Fourteen magnets of 0.37 g each spin round a motor's stator at 28,000 rpm. This ring holds them from outside and closes their magnetic circuit. Heights are from the motor's mounting face. The magnets' outer faces lie on a 25.57 mm circle, from 5.8 to 12.8 mm. An aluminium bell closes the ring from above: its spigot is 25.57 mm across, its shoulder is at 15.2 mm and its rim is 28 mm wide. A dab of balancing putty must find a place below the magnets. Motor wires pass underneath, up to 2.5 mm high. The motor works outdoors and its rotor should be light; 6,000 rings a year.

The ring must be magnetic, so aluminium is out. Mild steel S235 carries flux well and turns easily from tube; paint keeps off rust.

The bore is 25.6 mm, 0.03 over magnets and spigot for the glue. Flush with the bell's rim, the outside is 28 mm, which leaves a wall of 1.2 mm. At 28,000 rpm each magnet pulls with 0.00037 x 0.012 x 2,932² = 38 N. Magnets and the ring's own mass together stretch the wall to about 22 MPa, a tenth of its yield.

The ring is 10 mm long, from 5.2 to 15.2. Its lowest 0.6 mm stands below the magnets and makes a ledge for the putty, still well clear of the wires. The skirt tapers in by 0.7 mm over the last 2 mm. Small chamfers at both mouths lead in magnets and spigot.

The part in CadQuery (millimetres):

```python
"""Flux ring."""

import cadquery as cq

LEAD_IN = 0.3
BELL_D, RING_BORE, RING_Z, RING_TOP = 28, 25.6, 5.2, 15.2
RING_TAPER, RING_MOUTH = (0.7, 2), 0.2

# Half the section (radius, height)
RING_SECTION = [
    (RING_BORE / 2 + RING_MOUTH, RING_Z),
    (BELL_D / 2 - RING_TAPER[0], RING_Z),
    (BELL_D / 2, RING_Z + RING_TAPER[1]),
    (BELL_D / 2, RING_TOP),
    (RING_BORE / 2 + LEAD_IN, RING_TOP),
    (RING_BORE / 2, RING_TOP - LEAD_IN),
    (RING_BORE / 2, RING_Z + RING_MOUTH),
]

result = cq.Workplane("XZ").polyline(RING_SECTION).close().revolve(360, (0, 0, 0), (0, 1, 0))
```
